Design the collar at the mouth of a sliding crane-boom section. The section is a six-sided stainless tube, 18.9 wide and 34.2 mm high over sharp points, with a stepped front edge: the lower part stands 15.3 mm further forward than the upper, and the edge slopes from one to the other between 1.5 mm below the tube's centre and 6.5 mm above it. The tube's corners are rounded to 1.8 mm.

Positions are sideways and up from the tube's centre. The collar holds the M3 rod end of the ram that pushes this section, at (−11, 22.7), and the M6 neck of the ram for the next one, at (9, 26). Each ram pushes with 113 N. A hose trough hangs on two M1.6 screws at (14.35, 0.2) and (14.35, 4.8). With the boom closed, similar collars in front and behind repeat every 10.5 mm at the upper part, but every 2.8 mm at the lower. 300 a year, used outdoors.

A lip that steps forward, with lugs in three directions, can't be cut from one flat plate, and milling it from solid would waste most of the bar. At 300 a year investment casting fits, in 304 stainless, which can be soldered to the tube.

From front to back the lip and lugs are all about 2.5 mm thick. That suits casting, and the lower lips of neighbouring collars then clear each other by 0.3 mm when the boom is closed. The lip follows the tube's stepped edge and stands 1.6 mm proud of it. Its opening has 0.08 mm clearance all round for solder. As cast, a 34 mm opening varies by about ±0.2 mm, more than the 0.16 mm of play across it, so it is cast 0.5 mm small all round and then wire-cut to size.

Above the tube, one plate joins both ram positions and runs down into the lip, so neither 113 N force hangs on a thin arm. It has a 3.2 mm hole for the rod and a 6.2 mm hole for the ram's neck. A short arm leads sideways to a pad with two 1.8 mm holes for the trough.

CAD program (build123d, mm):

```python
"""First collar, on section k = 1 of the boom; section 0, the outer boom, is the outermost.

x runs forward, y sideways and z up. The tube's centre lies at y = 36, z = 14.5, and the back of the lugs at x = 113.5.
"""

import math
from build123d import *

X = Vector(1, 0, 0)
Y = Vector(0, 1, 0)
CUT = Mode.SUBTRACT
CLEAR = {1.6: 1.8, 2: 2.2, 2.5: 2.7, 3: 3.2}  # ISO 273 fine, medium for M1.6
POINT = 0.18  # height of a 140 degree drill point, in diameters
SLIM_ROD = 3
LUG_T = 2.5
BOOM_Y, BOOM_Z, HEX_HALF, HEX_APEX = 36, 14.5, 10.5, 18.3
HEX_T = 0.8
HEX_GAP = 0.25
HEX_R = 1
LUG_X0, LUG_STEP, LIP_X0, LIP_STEP, LIP = 103, 10.5, 126, 2.8, 1.6
TELE_RAMS = [(25, 37.2), (45, 40.5), (31, 49.5)]
TROUGH_Y, TROUGH_Z = 60.25, [-3.3, 16, 35.3]
TROUGH_HALF = 6
TROUGH_TOP = 6
END_HOOP_T = 1.5
EAR_Y = -9.9
EAR_HOLES = [-1.3, 3.3]


def side(y):
    """The plane across y; sketches on it are in (x, z)."""
    return Plane.XZ.offset(-y)


def across(x):
    """The plane across x; sketches on it are in (y, z)."""
    return Plane.YZ.offset(x)


def polar(r, angle, centre=(0, 0)):
    return centre[0] + r * math.cos(math.radians(angle)), centre[1] + r * math.sin(math.radians(angle))


def heading(a, b):
    return math.degrees(math.atan2(b[1] - a[1], b[0] - a[0]))


def closed(runs, plane):
    """The face inside a chain of corners (one point), chamfers (two) and arcs (three)."""
    runs = [[plane.from_local_coords(Vector(p)) for p in run] for run in runs]
    edges = []
    for run, following in zip(runs, runs[1:] + runs[:1]):
        if len(run) > 1:
            edges.append(Edge.make_line(*run) if len(run) == 2 else Edge.make_three_point_arc(*run))
        if (run[-1] - following[0]).length > 1e-6:
            edges.append(Edge.make_line(run[-1], following[0]))
    return Face(Wire(edges))


def outline(points, plane=Plane.XY):
    """A polygon. A third number rounds that corner, or chamfers it if it is negative."""
    runs = []
    for k, point in enumerate(points):
        corner, size = Vector(*point[:2]), point[2] if len(point) > 2 else 0
        a, b = ((Vector(*points[j % len(points)][:2]) - corner).normalized() for j in (k - 1, k + 1))
        half = math.acos(a.dot(b)) / 2 if size else 0
        if size > 0:
            leg, crown = size / math.tan(half), size / math.sin(half) - size
            runs.append([corner + a * leg, corner + (a + b).normalized() * crown, corner + b * leg])
        else:
            runs.append([corner - a * size, corner - b * size] if size else [corner])
    return closed(runs, plane)


def belt(wheels, plane=Plane.XY):
    """The outline that runs anticlockwise round circles (x, y, r); a negative r is a hollow, 0 a corner."""
    normals = [heading(a, b) - math.degrees(math.acos((a[2] - b[2]) / math.dist(a[:2], b[:2]))) for a, b in zip(wheels, wheels[1:] + wheels[:1])]
    runs = []
    for k, (x, y, r) in enumerate(wheels):
        turn = (normals[k] - normals[k - 1]) % 360 - (360 if r < 0 else 0)
        runs.append([polar(r, normals[k - 1] + turn * f, (x, y)) for f in ((0, 0.5, 1) if r else (0,))])
    return closed(runs, plane)


def rect(x0, x1, y0, y1, plane=Plane.XY, r=0):
    return outline([(x0, y0, r), (x1, y0, r), (x1, y1, r), (x0, y1, r)], plane)


HOLES = []  # the hole table: each hole enters itself as it is cut


def hole(kind, at, along, d, depth, wall, **more):
    """Cuts a round hole from its mouth; wall lists (diameter, depth) from there on."""
    mouth = Plane(origin=at, z_dir=along)
    points = [(0, 0), *((size / 2, deep) for size, deep in wall)] + ([(0, wall[-1][1])] if wall[-1][0] else [])
    revolve(outline(points, Plane(origin=at, x_dir=mouth.x_dir, z_dir=-mouth.y_dir)), Axis(at, along), mode=CUT)
    HOLES.append({"kind": kind, "at": Vector(at), "along": mouth.z_dir, "d": d, "depth": depth, "wall": wall, **more})


def drill(at, along, d, depth, blind=False):
    hole("drill", at, along, d, depth, [(d, 0), (d, depth)] + ([(0, depth + POINT * d)] if blind else []), blind=blind)


def hex_outline(inset, plane, r=HEX_R + HEX_T):
    """The boom's six-sided section, inset from the outside of the outer boom."""
    half, apex = HEX_HALF - inset, HEX_APEX - inset / math.cos(math.radians(30))
    flank = apex - half * math.tan(math.radians(30))
    return outline([(BOOM_Y + y, BOOM_Z + z, r) for y, z in ((0, -apex), (half, -flank), (half, flank), (0, apex), (-half, flank), (-half, -flank))], plane)


def inset(k):
    return k * (HEX_T + HEX_GAP)


def mouth(k, back=0):
    """The stepped front edge of section k from keel to top; with back, the rear edge of its collar."""
    lug, lip, drop = LUG_X0 + k * LUG_STEP + LUG_T - back, LIP_X0 + k * LIP_STEP + LUG_T - back, 1.4 * bool(back)
    return [(lip, -15), (lip, 11 + 2 * k - drop), (lug, 19.5 + 1.5 * k - drop), (lug, 70)]


COLLAR_SPLIT = BOOM_Y + HEX_HALF + LIP + 0.4  # the trough's pad hangs beyond the lips
k = 1

x, (y, z), pad = LUG_X0 + k * LUG_STEP, TELE_RAMS[k], TROUGH_Y - TROUGH_HALF - END_HOOP_T - 0.3
face = across(x)
lugs = [[(y, z, 5), (y + 1.5, 25, 1.5), (34, 31, 1.5)], [(*TELE_RAMS[0], 4), (29, 26, 1.5), (43, 26, 1.5), (y, z, 5)], [(y, z, 5), (29.5, 26, 1.5), (42.5, 26, 1.5), (*TELE_RAMS[1], 4)]][k]
arm = (20.5, 24.5) if k < 2 else (33, 38)
with BuildPart() as lip:
    extrude(hex_outline(inset(k) - LIP, face, 3), 30, dir=X)
    extrude(outline(mouth(k) + mouth(k, LUG_T)[::-1], side(0)), 60, dir=Y, mode=Mode.INTERSECT)
    extrude(belt(lugs, face), LUG_T, dir=X)
    extrude(rect(43, pad, *arm, face, 1), LUG_T, dir=X)
    extrude(rect(COLLAR_SPLIT, pad, TROUGH_Z[k] - 4, max(arm[1], TROUGH_Z[k] + TROUGH_TOP), face, 1), LUG_T, dir=X)
    extrude(hex_outline(inset(k) - 0.08, face), 30, dir=X, mode=CUT)
    drill((x, y, z), X, SLIM_ROD + 3.2, LUG_T)
    if k:
        drill((x, *TELE_RAMS[k - 1]), X, CLEAR[3], LUG_T)
    for dz in EAR_HOLES:
        drill((x, TROUGH_Y + EAR_Y, TROUGH_Z[k] + dz), X, CLEAR[1.6], LUG_T)

result = lip.part
```
